One cover is to close the rear and both sides of a delivery robot's cabinet. Heights are from the floor; x and y from the middle of the wheel axle, y forward.

- Outline shared with the covers above and below: rear y = −232, 90 mm corners, sides from x = ±223 to ±225.3 at y = 81, where the doors' zone begins.
- Cover below ends at 268 mm, with a lip 4 mm high, 1.6 to 3 mm inside the outline. The head cover starts at 916.6 mm and has room inside its edge for a lip 4 mm high.
- Top plate at 900 mm: M4 threads at (±204, −95), (±205, 12) and (0, −212).
- Frame uprights, 20 mm wide: outer faces at x = ±215, y = −125 and 45.
- The two bays' liners have flanges that end at x = ±220.5, y = 58 to 61, from 274 to 559 mm and from 609 to 894 mm high.
- Air passes both sides at y = −52, heights 533 and 865 mm, 48 mm across; no finger may enter.
- A notice is held by M5 screws at x = ±78, heights 294 and 923 mm. The upper two sit in the head cover, in bosses 11 mm across that reach down to 917.5 mm, behind its rear wall.
- People lean on it with 75 N. Wiped daily.
- 3,000 a year.

A single ABS moulding avoids upright seams, which would hold dirt. It lies on its rear wall in the mould, and the sides' 0.6° spread toward the front is its draft. The wall is 3 mm.

The shell comes down over the frame and hangs from five lugs that stand on the top plate. None of their screws shows outside. At the foot, twelve tongues reach 8 mm down behind the lower cover's lip. Those at the uprights end 0.4 mm from them, so a push on the side passes into the frame.

The sides' front edges are free, but come to rest on the liners' flanges once they are pushed in by 1.6 mm. That leaves the flat rear wall as the softest area, so ten level ribs, 5 mm high, stiffen it. Lapped edges at top and bottom hide the joints.

Each air patch has 38 holes of 3 mm in two rings, which keeps fingers out. Two bosses take M5 inserts for the notice. The end edges are rounded where hands pass.

Warp of so large an open shell has to be checked on first shots.

The part in CadQuery (millimetres):

```python
"""Body shell."""

import math
import cadquery as cq


def polar(radius, angle):
    return cq.Vector(radius * math.cos(math.radians(angle)), radius * math.sin(math.radians(angle)))


def lean(depth, angle):
    """How far a face at that angle strays over its depth."""
    return depth * math.tan(math.radians(angle))


def paired(*points):
    """Each point on the left and on the right."""
    return [(side * x, *rest) for x, *rest in points for side in SIDES]


def on_walls(*spots):
    """Places on the left and on the right whose x axis points inward; each spot is a point on the right wall and the angle at which it looks out."""
    return [cq.Location((side * at.x, at.y, 0), (0, 0, 1), 90 + side * (90 + angle)) for at, angle in spots for side in SIDES]


def side_wall(y, inset=0):
    """The point of the body's right side at y, or so far inside it, and the angle at which it looks out."""
    return cq.Vector(SIDE_START.x + lean(y - SIDE_START.y, SIDE_DRAFT) - inset, y), -SIDE_DRAFT


SIDES = (-1, 1)
FAR = 600  # past every edge of a cover
WALL = 3  # of all covers
SEAM = 0.6  # gap between neighbouring covers
BOND = 0.1  # draft on a tongue's inner end
PLAY = 0.4  # between a tongue and its upright
CLEAR = {2.9: 3.4, 3: 3.4, 4: 4.5, 4.2: 4.8, 5: 5.5, 6: 6.6, 16: 16.5}  # clearance hole for each thread
PILOT = {2.9: 2.3, 4.2: 3.3, 4: 5, 5: 6}  # for thread-forming screws, and for inserts M4 and M5
BOSS = {2.9: 6.5, 4.2: 9, 4: 10, 5: 11}
DRAFT = 0.6  # of the mouldings
FIN_T = 1.8
FIN_H = 6
LAP, LAP_PLAY = 4, 0.2  # at a seam, the inner half of one wall runs on behind the outer half of the next
LIP, REBATE = (WALL + LAP_PLAY) / 2, (WALL - LAP_PLAY) / 2
LUG_W = 16
LUG_WEB = 2.4
LUG_HOLE = 17
HALF_W, REAR, FRONT, REAR_R = 225, -232, 250, 90
SIDE_DRAFT = DRAFT  # the sides spread toward the front, so that the body shell leaves its mould
SHELL_END = 81  # where the sides end
REAR_CORNER = cq.Vector(133, REAR + REAR_R)
SIDE_START = REAR_CORNER + polar(REAR_R, -SIDE_DRAFT)
BODY_FOOT = 268
HEAD_FOOT = 916
SHELL_FOOT = BODY_FOOT + SEAM
VENT_Y, VENT_Z, VENT_HOLE = -52, (533, 865), 3
VENT_RINGS = [(22.5, 22), (16.5, 16)]  # radius, holes
POSTER_SCREW_X, POSTER_SCREW_Z = 78, (294, 923)
PROFILE = 20
CABINET_FOOT = 224
CABINET_T = 6
CABINET_TOP = CABINET_FOOT + CABINET_T
FLOOR_T = 4
CEILING_T = 5
HEAD_PLATE_T = 5
BAY_PITCH = 335
CHANNEL_H = 40
BAY_H = BAY_PITCH - CHANNEL_H - FLOOR_T - CEILING_T
FLOORS = [CABINET_TOP + CHANNEL_H + FLOOR_T + bay * BAY_PITCH for bay in range(2)]
CEILINGS = [floor + BAY_H for floor in FLOORS]
HEAD_PLATE_TOP = CEILINGS[1] + HEAD_PLATE_T
FRAME_INSET, DECK_PLAY = 10, 1.5  # from the half width to the uprights' outer faces, and from their inner faces to the liners
LINER_INSET = FRAME_INSET + PROFILE + DECK_PLAY
LINER_X = HALF_W - LINER_INSET
UPRIGHT_X = LINER_X + DECK_PLAY + PROFILE / 2
UPRIGHT_Y = (-125, 45)
TONGUE_UP, TONGUE_DOWN, TONGUE_PITCH = 18, 8, 13  # pairs of ribs that reach down between the belly and an upright
TONGUE_X, SHELL_BANDS, SHELL_LUG_H = (40, 120), 10, 15  # tongues on the rear wall, and the number of its level ribs
SHELL_LUGS = on_walls(*[side_wall(y, WALL) for y in (-95, 12)]) + [cq.Location((0, REAR + WALL, 0), (0, 0, 1), 90)]
LEAF_EDGE_R = 1.2
INSERT_L = 6


def body_plan(z, inset=0, front=FRONT):
    """Outline of the body's rear and sides at the height z, closed straight across at front."""
    rear = (REAR_CORNER.x, REAR + inset)
    middle = REAR_CORNER + polar(REAR_R - inset, -(90 + SIDE_DRAFT) / 2)
    start = SIDE_START - polar(inset, -SIDE_DRAFT)
    end_x = start.x + lean(front - start.y, SIDE_DRAFT)
    return (
        cq.Workplane("XY", origin=(0, 0, z))
        .moveTo(*rear)
        .threePointArc((middle.x, middle.y), (start.x, start.y))
        .lineTo(end_x, front)
        .lineTo(-end_x, front)
        .lineTo(-start.x, start.y)
        .threePointArc((-middle.x, middle.y), (-rear[0], rear[1]))
        .close()
    )


def screw_lug(reach, root, screw):
    """A web under z = 0 that takes a screw, with two ribs as gussets, from a wall at x = 0 to a round end about x = reach. It is root deep at the wall."""
    deep, tip = root + 1, LUG_WEB + 1
    gap = (
        cq.Workplane("XY", origin=(0, 0, -deep))
        .rect(4 * LUG_W, LUG_W - 2 * FIN_T + 2 * lean(deep - LUG_WEB, DRAFT))
        .extrude(deep - LUG_WEB, taper=DRAFT)
    )
    knee, end = reach + LUG_W / 2, reach + LUG_W
    profile = (
        cq.Workplane("XZ")
        .polyline([(-1, 1), (-1, -root), (WALL, -root), (knee, -tip), (end, -tip), (end, 1)])
        .close()
        .extrude(LUG_W, both=True)
    )
    hole = cq.Workplane("XY").center(reach, 0).circle(CLEAR[screw] / 2).extrude(deep, both=True)
    return (
        cq.Workplane("XY")
        .center((reach - LUG_W) / 2, 0)
        .slot2D(reach + 2 * LUG_W, LUG_W)
        .extrude(-deep, taper=DRAFT)
        .cut(gap)
        .intersect(profile)
        .cut(hole)
        .val()
    )


def vent(rings):
    return [polar(radius, 360 * k / count) for radius, count in rings for k in range(count)]


def seam_lip(z):
    """The inner half of the body's wall, which stands up from the height z into the rebate of the cover above."""
    room = body_plan(z + LAP, WALL - lean(LAP, DRAFT)).extrude(-LAP, taper=DRAFT)
    ahead = (
        cq.Workplane("XY", origin=(0, SHELL_END - LAP, z))
        .box(2 * FAR, FAR, FAR, centered=(True, False, True))
    )
    return body_plan(z, LIP).extrude(LAP, taper=DRAFT).cut(room).cut(ahead)


def seam_rebate(z):
    """The room for that lip."""
    return body_plan(z, REBATE).extrude(LAP + SEAM, taper=DRAFT)


def fin(place, length, height=FIN_H, root=WALL / 2):
    """A drafted rib along the x axis of its place, rising along z from a wall's face at z = 0, and sunk 1 into that wall."""
    spread = 2 * lean(1, DRAFT)
    rib = (
        cq.Workplane("XY", origin=(0, 0, -1))
        .rect(length + spread, root + spread)
        .extrude(height + 1, taper=DRAFT)
    )
    return rib.val().moved(place)


def tongue(place, depth):
    """A rib on the body shell that reaches down behind the belly's lip."""
    slot, tip, top = LAP_PLAY + 1, -TONGUE_DOWN, LAP + 2 * SEAM
    outline = [(-1, TONGUE_UP), (-1, top), (LAP_PLAY, top), (slot, 0), (2 * slot, tip), (depth - slot, tip), (depth - BOND, 0), (depth, TONGUE_UP)]
    blade = fin(cq.Location((0, 0, TONGUE_UP), (1, 0, 0), 180), 4 * depth, TONGUE_UP + TONGUE_DOWN + 1, LUG_WEB)
    rib = cq.Workplane("XZ").polyline(outline).close().extrude(WALL, both=True).intersect(blade)
    return rib.val().moved(place * cq.Location((0, 0, BODY_FOOT)))


foot, top = BODY_FOOT + 2 * TONGUE_UP, CEILINGS[1] - TONGUE_UP
ribs = [
    fin(cq.Location((0, REAR + WALL, foot + (top - foot) * (k + 0.5) / SHELL_BANDS), (1, 0, 0), -90), 2 * (REAR_CORNER.x - WALL), FIN_H - 1)
    for k in range(SHELL_BANDS)
]
lug = screw_lug(LUG_HOLE, SHELL_LUG_H, 4)
ribs += [lug.moved(place * cq.Location((0, 0, HEAD_PLATE_TOP), (1, 0, 0), 180)) for place in SHELL_LUGS]
for y in [middle + side * TONGUE_PITCH / 2 for middle in UPRIGHT_Y for side in SIDES]:
    ribs += [tongue(place, abs(place.toTuple()[0][0]) - UPRIGHT_X - PROFILE / 2 - PLAY) for place in on_walls(side_wall(y, WALL))]
ribs += [tongue(place, FIN_H) for place in on_walls(*[(cq.Vector(x, REAR + WALL), -90) for x in TONGUE_X])]

shell = (
    body_plan(SHELL_FOOT, front=SHELL_END)
    .extrude(HEAD_FOOT - SHELL_FOOT)
    .cut(body_plan(SHELL_FOOT, WALL).extrude(HEAD_FOOT - SHELL_FOOT))
)
shell = shell.edges("|Z").edges(">Y").fillet(LEAF_EDGE_R)
shell = shell.cut(seam_rebate(BODY_FOOT))

# the lip leaves room for the upper poster screws' bosses
notches = (
    cq.Workplane("XY", origin=(0, 0, HEAD_FOOT))
    .pushPoints(paired((POSTER_SCREW_X, REAR)))
    .box(BOSS[5] + WALL, 4 * WALL, LAP, centered=(True, True, False))
)
shell = shell.union(seam_lip(HEAD_FOOT).cut(notches))
for rib in ribs:
    shell = shell.union(rib)

poster_screws = paired((POSTER_SCREW_X, POSTER_SCREW_Z[0]))
bosses = (
    cq.Workplane("XZ", origin=(0, REAR + 1, 0))
    .pushPoints(poster_screws)
    .circle(BOSS[5] / 2 + lean(INSERT_L - 1, DRAFT))
    .extrude(-(INSERT_L - 1), taper=DRAFT)
)
pilots = (
    cq.Workplane("XZ", origin=(0, REAR + INSERT_L, 0))
    .pushPoints(poster_screws)
    .circle(PILOT[5] / 2)
    .extrude(2 * INSERT_L)
)
shell = shell.union(bosses).cut(pilots)

vents = (
    cq.Workplane("YZ")
    .pushPoints([(VENT_Y + at.x, z + at.y) for z in VENT_Z for at in vent(VENT_RINGS)])
    .circle(VENT_HOLE / 2)
    .extrude(FAR, both=True)
)
shell = shell.cut(vents)

result = shell
```
